- Drives a robot's head and must let go when a child forces it, then catch again, either way round and without wear.
- Datum: shaft axis and the gear side of the pad that carries the motor.
- Meshes with a 54-tooth wheel at 28.8 centre distance in one place and a 108-tooth sector at 50.4 in another; module 0.8, 20°. Their teeth end by height 5.0.
- Above those teeth, the wheel's stop lug comes within 13 of the shaft axis. A rib on the sector's bracket, up to height 6.75, comes within 12.0 at the end of the driven nod (10°), and within 11.2 when the head is forced up to its stop (11.0°).
- Turns on the motor hub's sleeve, 6.0 to 6.16 across, up to height 6.85.
- From there to 9.9 the hub is a disc 18.5 across. It holds two opposite steel rollers, 3 × 3, which springs push outward with 5 to 6 N.
- Wanted slip torque: about 0.1 N m.
- Greased.
- 40,000 a year.

Pinion and clutch housing are one acetal moulding: slippery, hard-wearing and good for teeth. Both centre distances call for 18 teeth.

Above the teeth, from 5.5 mm up, a cup of 23 mm passes over the mating wheel. Inside it are 18 notches. The even number lets the opposite rollers drop in together. Their flanks stand at 40° and follow each other without a land, so a roller never rests between two notches. With a friction of about 0.1, the clutch slips at 2 × 5.5 N × tan 46° × 8.6 mm = 0.1 N m. The flanks are alike both ways, and only the rollers and springs give, so no plastic is bent.

Up to height 7.3 the cup is stepped in to 21.8 mm, to clear the sector's bracket. When a child forces the head up, the bracket's rib would meet a full 23 mm at 10.6°, and would have to run 0.3 mm into it to reach the stop, so the cup and the motor's shaft would take the push. With the step, the rib stops 0.3 mm short of the cup, and passes 0.55 mm under its wide part, which leaves room for the end play of both. The step thins the wall to 0.6 mm behind the notches' roots, but only for the first 0.6 mm above the floor, and the rollers press on the flanks, where 1.1 mm is left.

Tips and roots are rounded to 1 mm, less than the roller's radius, so the roller still rests on two flanks. The cup's floor, 1.2 mm thick, keeps a sharp corner, because the rollers stand on it. The bore clears the sleeve by less than 0.1 mm a side. The gate is on the cup's rim, away from the teeth.

The model, in CadQuery:

```python
"""Clutch pinion."""

import math
import cadquery as cq

DRAFT = 0.6
LEAD_IN = 0.3
COARSE = 0.8
CLUTCH_TEETH = 18
CLUTCH_SLEEVE = 6
CLUTCH_FLOOR = 6.7
CUP_TOP = 9.7
CUP_D = 23
CUP_FOOT_D, CUP_STEP = 21.8, 7.3  # the cup's narrow foot clears the rib of the sector's bracket
NOTCHES, NOTCH_APEX, NOTCH_FLANK, NOTCH_ROUND = 18, 10.6, 40, 1
SLOPE = math.tan(math.radians(DRAFT))


def polar(r, degrees):
    return r * math.cos(math.radians(degrees)), r * math.sin(math.radians(degrees))


def turned(profile):
    """Revolves a profile of (radius, z)."""
    return cq.Workplane("XZ").polyline(profile).close().revolve(360, (0, 0), (0, 1))


def toothed(module, teeth, bottom, top):
    """A 20 degree involute wheel with a tooth on +x and 0.2 module of backlash a pair."""
    pitch, angle = module * teeth / 2, math.radians(20)
    base, root, tip = pitch * math.cos(angle), pitch - 1.25 * module, pitch + module
    thick = module * (math.pi / 2 - 0.1)

    def half(r):
        at = math.acos(min(base / r, 1))
        return math.degrees(thick / 2 / pitch + math.tan(angle) - angle - math.tan(at) + at)

    middle, step = (base + tip) / 2, 360 / teeth
    wheel = cq.Workplane("XY", origin=(0, 0, bottom)).moveTo(*polar(root, -half(root)))
    for a in (k * step for k in range(teeth)):
        wheel = (
            wheel.lineTo(*polar(base, a - half(base)))
            .threePointArc(polar(middle, a - half(middle)), polar(tip, a - half(tip)))
            .lineTo(*polar(tip, a + half(tip)))
            .threePointArc(polar(middle, a + half(middle)), polar(base, a + half(base)))
            .lineTo(*polar(root, a + half(root)))
            .threePointArc(polar(root - 0.1 * module, a + step / 2), polar(root, a + step - half(root)))
        )
    return wheel.close().extrude(top - bottom)


cup_foot = CLUTCH_FLOOR - 1.2
cup = turned([
    (0, cup_foot),
    (CUP_FOOT_D / 2, cup_foot),
    (CUP_FOOT_D / 2 + (CUP_STEP - cup_foot) * SLOPE, CUP_STEP),
    (CUP_D / 2, CUP_STEP),
    (CUP_D / 2 + (CUP_TOP - CUP_STEP) * SLOPE, CUP_TOP),
    (0, CUP_TOP),
])

half = 180 / NOTCHES
crest = NOTCH_APEX * math.cos(math.radians(NOTCH_FLANK)) / math.cos(math.radians(NOTCH_FLANK - half))
star = [polar(crest if k % 2 else NOTCH_APEX, k * half) for k in range(2 * NOTCHES)]
notches = cq.Sketch().polygon([*star, star[0]]).vertices().fillet(NOTCH_ROUND)
pocket = cq.Workplane("XY", origin=(0, 0, CLUTCH_FLOOR)).placeSketch(notches).extrude(CUP_TOP)

# cored hole, chamfered at the mouth and drafted
bore_r = (CLUTCH_SLEEVE + 0.3) / 2
bore = turned([
    (0, CLUTCH_FLOOR),
    (bore_r + LEAD_IN, CLUTCH_FLOOR),
    (bore_r, CLUTCH_FLOOR - LEAD_IN),
    (bore_r - CLUTCH_FLOOR * SLOPE, 0),
    (0, 0),
])

result = toothed(COARSE, CLUTCH_TEETH, 0.2, cup_foot).union(cup).cut(pocket).cut(bore)
```
